The front end of a servo motor bolts to a machine and carries the shaft's front bearing. Depths run from the mounting face into the motor; angles are seen from the rear.

- Machine side: register 60 H7, 3 mm deep; four M5 screws on a 75 mm circle at 45 degrees, put in from behind, heads 8.5 mm.
- Bearing 6203 (17 x 40 x 12) from 11 to 23 mm. It must slide as the motor warms, by 0.1 mm. In front of it go a wave spring, 2 mm when pressed (150 N), and a 1.75 mm circlip for a 40 mm bore.
- Motor side: joint at 23 mm, housing bore 64 mm, O-ring with 1.5 mm cord. A 4 mm dowel stands out 4 mm on a 72 mm circle at 31 degrees.
- Four M4 tie bolts on that circle, from 59 degrees; heads 7 x 4 mm, below the face.
- The winding begins at 28 mm.
- Loads: 417 N on the bearing, 11.7 Nm.
- Within 80 mm square. Yearly need: 10,000.

A flange, a hub and a spigot in one piece, with pockets between them, suit a die casting in A380. Only the fits, faces and holes are machined.

The flange is 72 mm square and 7 mm thick. Behind it the corners step in to about 22 mm, because the screw heads reach to 26.5 − 4.25 = 22.3 mm from the middle. Spot faces 9 mm wide give the heads a square seat.

The bearing seat is 40.02 mm, a sliding fit, and runs to 24 mm. That leaves 1 mm behind the bearing for 0.1 mm of growth. The circlip's groove starts at 7.25 mm, so the spring has its 2 mm.

A ring pocket between hub and outer wall keeps the casting from being solid; four ribs cross it. The spigot is 63.97 mm and 4.5 mm long. Its groove leaves the cord 1.15 mm, a squeeze of 23 %. Counterbores 4.5 mm deep sink the bolt heads by 0.5 mm.

CAD program (build123d, mm):

```python
"""Front shield."""

import math
from build123d import *

HALF = 36
EDGE_R, ROOT_R = 2, 1.5
NECK_STEP = 22
HOUSING_STEP = 24
FRONT_JOINT = 23
TIE_CIRCLE = 72
TIE_ANGLE = 59
TIE_HOLE = 4.5
TIE_SINK_D, TIE_SINK = 7.6, 4.5
DOWEL_ANGLE = 31
DOWEL_SLIP, DOWEL_DEPTHS = 4.05, (5.5, 7)  # in the shields, in the housing
SPIGOT_LENGTH, SPIGOT_PLAY = 4.5, 0.03
GLAND_DEPTH = 1.15
GLAND_WIDTH = 2
GLAND_FROM = 1
LEAD_IN, EDGE_BREAK = 0.5, 0.3
CORE_DRAFT = 1.5
PLATE, PLATE_R, PLATE_DRAFT, PLATE_RISE = 7, 4.5, 0.15, 0.3
NECK_HALF, NECK_BLEND, NECK_RAMP, NECK_FALL = (35.9, 35.7), 8.5, (19, 22), 0.2
NECK_FOOT = 22.2  # clears the 8.5 head of an M5 socket screw
PILOT_D, PILOT_HEIGHT = 60, 2.5
RECESS_D, RECESS_FLOOR, RECESS_R = 55.5, 0.6, 3
MOUNT_CIRCLE, MOUNT_HOLE = 75, 5.8
SPOT_FACE_D, SPOT_FACE_AT, SPOT_FACE = 9, PLATE - 0.3, 3  # square seats for the mounting screws' heads
FRONT_BEARING, FRONT_BEARING_AT, SPRING_ROOM = (17, 40, 12), 11, 2  # it floats, with the wave spring between it and the circlip
FLOAT_PLAY, FLOAT_ROOM = 0.02, 1  # in its seat, and behind it
FRONT_SHOULDER = FRONT_BEARING_AT + FRONT_BEARING[2] + FLOAT_ROOM
CIRCLIP_GROOVE_D, CIRCLIP_GROOVE, CIRCLIP = 42.5, 1.85, 1.75  # DIN 472, 40
CIRCLIP_AT = FRONT_BEARING_AT - SPRING_ROOM - CIRCLIP
FRONT_HUB_D, FRONT_HUB_BORE, FRONT_HUB_END = 46.5, 35, 26.5
FRONT_ROOM_D, FRONT_ROOM_FLOOR, FRONT_RIB = 58.8, 4.5, 2
CORED_D, CORED_DEPTH = 3.8, 17  # lightening holes
STATOR_SEAT = 64
ON_ZERO = (Align.CENTER, Align.CENTER, Align.MIN)
UNDER_ZERO = (Align.CENTER, Align.CENTER, Align.MAX)


def polar(r, angle):
    return r * math.cos(math.radians(angle)), r * math.sin(math.radians(angle))


def lean(height, degrees=CORE_DRAFT):
    return height * math.tan(math.radians(degrees))


TIE_HOLES = [polar(TIE_CIRCLE / 2, TIE_ANGLE + 90 * k) for k in range(4)]
MOUNT_HOLES = [polar(MOUNT_CIRCLE / 2, 45 + 90 * k) for k in range(4)]
DOWEL = polar(TIE_CIRCLE / 2, DOWEL_ANGLE)


def half_section(points, radii=None):
    """A closed (radius, z) outline to revolve about z; radii rounds the corners of those numbers."""
    with BuildSketch(Plane.XZ) as section:
        Polygon(*points, align=None)
        for k, r in (radii or {}).items():
            fillet(section.vertices().sort_by_distance((*points[k], 0))[0], r)
    return section.sketch


def stepped_square(z, half, step, fall=0):
    """The body's section: a square whose corners are stepped in to clear the mounting screws; fall is draft for side slides."""
    corner = [(half, step - fall), (step, step), (step, half)]
    upper = [*corner, *[(-x, y) for x, y in corner[::-1]]]
    with BuildSketch(Plane.XY.offset(z)) as section:
        with BuildLine():
            FilletPolyline(*upper, *[(-x, -y) for x, y in upper], radius=[EDGE_R, ROOT_R, EDGE_R] * 4, close=True)
        make_face()
    return section.sketch


def drilled(d, depth, point=140):
    """What a drill takes, from z = 0 down."""
    with BuildPart() as hole:
        revolve(half_section([(0, 0), (d / 2, 0), (d / 2, -depth), (0, -depth - lean(d / 2, 90 - point / 2))]), Axis.Z)
    return hole.part


def from_front(z):
    """A face at depth z that looks toward the shaft end; x and y keep their meaning in front_spots."""
    return Plane(origin=(0, 0, z), x_dir=(1, 0, 0), z_dir=(0, 0, -1))


def front_spots(z, spots):
    return [from_front(z).location * Pos(x, -y) for x, y in spots]


def spigot(seat, bore, z, way):
    """A shield's spigot with its O-ring groove and lead-in, standing on the joint face at z."""
    r, root = (seat - SPIGOT_PLAY) / 2, seat / 2 - GLAND_DEPTH
    steps = [(bore / 2, 0), (r, 0), (r, GLAND_FROM), (root, GLAND_FROM), (root, GLAND_FROM + GLAND_WIDTH), (r, GLAND_FROM + GLAND_WIDTH),
             (r, SPIGOT_LENGTH - LEAD_IN), (r - LEAD_IN, SPIGOT_LENGTH), (bore / 2, SPIGOT_LENGTH)]
    return half_section([(x, z + way * h) for x, h in steps])


def flange_outline(z=0, grow=0):
    with BuildSketch(Plane.XY.offset(z)) as outline:
        side = 2 * (HALF - PLATE_DRAFT + grow)
        RectangleRounded(side, side, PLATE_R + grow)
    return outline.sketch


def front_skin(back=FRONT_JOINT):
    with BuildPart() as skin:
        add(flange_outline())
        with BuildSketch(Plane.XY.offset(PLATE)):
            RectangleRounded(2 * HALF, 2 * HALF, PLATE_R)
        with BuildSketch(Plane.XY.offset(PLATE + PLATE_RISE)):
            RectangleRounded(2 * (NECK_STEP - EDGE_R), 2 * (HALF - PLATE_RISE), PLATE_R)
        loft(ruled=True)
        half = lambda z: NECK_HALF[0] + (NECK_HALF[1] - NECK_HALF[0]) * (z - PLATE) / (FRONT_JOINT - PLATE)
        rows = [(PLATE, NECK_FOOT), (NECK_BLEND, NECK_STEP), (NECK_RAMP[0], NECK_STEP), (NECK_RAMP[1], HOUSING_STEP - 0.3), (back, HOUSING_STEP - 0.3)]
        loft([stepped_square(z, half(z), step, NECK_FALL) for z, step in rows], ruled=True)
    return skin.part


def front_recess():
    r, top = RECESS_D / 2, -PILOT_HEIGHT
    return half_section([(0, top - 1), (r + 0.25, top - 1), (r - 0.75, RECESS_FLOOR), (0, RECESS_FLOOR)], {2: RECESS_R})


def front_room():
    """What the die's core leaves between hub and wall: a ribbed ring pocket, and four lightening holes, one of which is reamed for the dowel."""
    mouth = FRONT_JOINT + SPIGOT_LENGTH + 1
    outer, hub = FRONT_ROOM_D / 2, FRONT_HUB_D / 2
    with BuildPart() as room:
        revolve(half_section([(0, mouth), (outer, mouth), (outer - lean(mouth - FRONT_ROOM_FLOOR), FRONT_ROOM_FLOOR),
                              (hub + lean(FRONT_HUB_END - FRONT_ROOM_FLOOR), FRONT_ROOM_FLOOR), (hub, FRONT_HUB_END), (0, FRONT_HUB_END)],
                             {2: 1.5, 3: 1.5, 4: 0.8}), Axis.Z)
        with BuildSketch(Plane.XY.offset(FRONT_ROOM_FLOOR - 1)):
            with PolarLocations((outer + hub) / 2, 4, 45):
                Rectangle(10, FRONT_RIB + 1)
        extrude(amount=FRONT_JOINT - FRONT_ROOM_FLOOR - 1, taper=CORE_DRAFT, mode=Mode.SUBTRACT)
        with Locations(*[(*polar(TIE_CIRCLE / 2, DOWEL_ANGLE + 90 * k), FRONT_JOINT + 1) for k in range(4)]):
            Cone(CORED_D / 2 - lean(CORED_DEPTH), CORED_D / 2, CORED_DEPTH, align=UNDER_ZERO)
    return room.part


seat, groove = (FRONT_BEARING[1] + FLOAT_PLAY) / 2, (CIRCLIP_AT, CIRCLIP_AT + CIRCLIP_GROOVE)
with BuildPart() as shield:
    add(front_skin())
    with BuildPart(mode=Mode.SUBTRACT):  # the flange's broken edge
        Box(3 * HALF, 3 * HALF, 1, align=ON_ZERO)
        extrude(flange_outline(1, 1 - EDGE_BREAK), -1, taper=45, mode=Mode.SUBTRACT)
    revolve(half_section([(0, 0), (PILOT_D / 2, 0), (PILOT_D / 2, LEAD_IN - PILOT_HEIGHT), (PILOT_D / 2 - LEAD_IN, -PILOT_HEIGHT), (0, -PILOT_HEIGHT)]), Axis.Z)
    revolve(spigot(STATOR_SEAT, 0, FRONT_JOINT, 1), Axis.Z)
    revolve(front_recess(), Axis.Z, mode=Mode.SUBTRACT)
    with Locations((0, 0, -PILOT_HEIGHT)):  # the recess's broken rim
        Cone(RECESS_D / 2 + EDGE_BREAK, RECESS_D / 2 + EDGE_BREAK - 1, 1, align=ON_ZERO, mode=Mode.SUBTRACT)
    add(front_room(), mode=Mode.SUBTRACT)
    revolve(half_section([(0, 0), (seat + 0.3 + RECESS_FLOOR, 0), (seat, RECESS_FLOOR + 0.3), (seat, groove[0]), (CIRCLIP_GROOVE_D / 2, groove[0]),
                          (CIRCLIP_GROOVE_D / 2, groove[1]), (seat, groove[1]), (seat, FRONT_SHOULDER), (FRONT_HUB_BORE / 2, FRONT_SHOULDER),
                          (FRONT_HUB_BORE / 2, FRONT_HUB_END + 1), (0, FRONT_HUB_END + 1)]), Axis.Z, mode=Mode.SUBTRACT)
    with Locations(*front_spots(0, MOUNT_HOLES)):
        CounterSinkHole(MOUNT_HOLE / 2, MOUNT_HOLE / 2 + EDGE_BREAK, PLATE + 1, 90)
    with BuildSketch(Plane.XY.offset(SPOT_FACE_AT)):  # spot faces, open to the corners
        with PolarLocations(MOUNT_CIRCLE / 2 + SPOT_FACE_D, 4, 45):
            SlotCenterToCenter(2 * SPOT_FACE_D, SPOT_FACE_D)
    extrude(amount=SPOT_FACE, mode=Mode.SUBTRACT)
    with Locations(*front_spots(0, TIE_HOLES)):
        CounterBoreHole(TIE_HOLE / 2, TIE_SINK_D / 2, TIE_SINK, FRONT_JOINT)
        CounterSinkHole(TIE_HOLE / 2, TIE_SINK_D / 2 + EDGE_BREAK, TIE_SINK, 90)
    with Locations((*DOWEL, FRONT_JOINT)):
        add(drilled(DOWEL_SLIP, DOWEL_DEPTHS[0], 118), mode=Mode.SUBTRACT)

result = shield.part
```
